Two soft cable bands leave a clamp under a moving gantry and roll in a free loop; when they sag, they would bend sharply over the clamp bar's edge, and this part must prevent that. The bar's flat underside measures 22 x 122 mm, and three M4 screws, 54 mm apart, come up through it in a row 5 mm from the edge on the loop's side. The bands are 45 mm wide with their middles 51 mm apart and leave the bar 2.3 mm above its underside, there is 23 mm of free height below the bar, the room is ISO class 3, and the yearly need is 50.

The bands need something round to rest on, a little way out from the clamp. A folded sheet gives that in one bend and can share the bar's own screws.

A flat of 22 x 122 mm lies under the bar, with three 4.5 mm holes. From it a tongue runs 15 mm beyond the bar's edge and turns down. A sagging band meets the tongue at a slope of only 2.3 in 11, about 12°, so it hardly bends at the bar. It then lies on the fold, which has an outside radius of 4.5 mm.

The lip is 102 mm wide. The bands' outer edges are 96 mm apart, so 3 mm remain on each side and no corner touches a jacket. It drops 13 mm, which leaves 10 mm free below.

Aluminium 5052, 1.5 mm thick, folds at this radius without cracking. It is laser-cut, bent and tumbled. Hard anodising then keeps the rubbing bands from wearing off particles of metal.

The part in build123d (millimetres):

```python
"""Band guide. Under the clamp bar: a lip, turned down, that keeps the bands off its edge.

Drawn upside down: z = 0 lies against the bar's underside and z points down; x points toward the loop, from the bar's middle.
"""

from build123d import *

UP = (0, 0, 1)
EAST = (1, 0, 0)
REAR = (0, 1, 0)
CUT = Mode.SUBTRACT


def both(*values):
    return [side * v for v in values for side in (-1, 1)]


def row(count, pitch, middle=0):
    return [middle + (k - (count - 1) / 2) * pitch for k in range(count)]


def grid(*axes):
    xs, ys, zs = (a if isinstance(a, (list, tuple)) else [a] for a in axes)
    return [(x, y, z) for x in xs for y in ys for z in zs]


CLEAR = {3: 3.4, 4: 4.5, 5: 5.5, 6: 6.6, 8: 9, 10: 11, 12: 13.5, 16: 17.5}
COUNTERBORE = {3: 6, 4: 8, 5: 10, 6: 11, 8: 15, 10: 18}
BAND_PITCH = 51
BAR_W = 22
BAR_L = 122
BAR_SCREWS = grid(6, row(3, 54), 0)
LIP_T, LIP_REACH, LIP_DROP = 1.5, 26, 13


def facing(point, way):
    return Plane(origin=point, z_dir=way).location


def bosses(points, way, d, length, mode=Mode.ADD):
    with Locations(*[facing(p, way) for p in points]):
        Cylinder(d / 2, length, align=(Align.CENTER, Align.CENTER, Align.MIN), mode=mode)


def holes(points, way, d, depth):
    bosses(points, way, d, depth, CUT)


def cleared(points, way, m, depth, sunk=0):
    """Clearance holes, counterbored by sunk."""
    holes(points, way, CLEAR[m], depth)
    if sunk:
        holes(points, way, COUNTERBORE[m], sunk)


def outline(*corners):
    """A sketch through (u, v) or (u, v, radius)."""
    turn = sum(a[0] * b[1] - b[0] * a[1] for a, b in zip(corners, corners[1:] + corners[:1]))
    with BuildSketch() as s:
        Polygon(*[c[:2] for c in corners][::1 if turn > 0 else -1], align=None)
        for u, v, r in (c for c in corners if len(c) == 3):
            fillet(s.vertices().sort_by_distance((u, v, 0))[0], r)
    return s.sketch


def rounded(w, h, r, *middles):
    with BuildSketch() as s:
        with Locations(*(middles or [(0, 0)])):
            RectangleRounded(w, h, r)
    return s.sketch


def prism(sketch, axis, start, end, mode=Mode.ADD):
    """Extrudes along x (sketch in y, z), y (x, z) or z (x, y)."""
    plane, way = {"x": (Plane.YZ, EAST), "y": (Plane.XZ, REAR), "z": (Plane.XY, UP)}[axis]
    extrude(Pos(Vector(way) * start) * (plane * sketch), amount=end - start, dir=way, mode=mode)


t, x = LIP_T, LIP_REACH
with BuildPart() as p:
    prism(rounded(BAR_W, BAR_L, 2), "z", 0, t)
    prism(outline((0, 0), (x, 0, 3 * t), (x, LIP_DROP), (x - t, LIP_DROP), (x - t, t, 2 * t), (0, t)), "y", *both(BAND_PITCH))
    cleared(BAR_SCREWS, UP, 4, t)

result = p.part
```
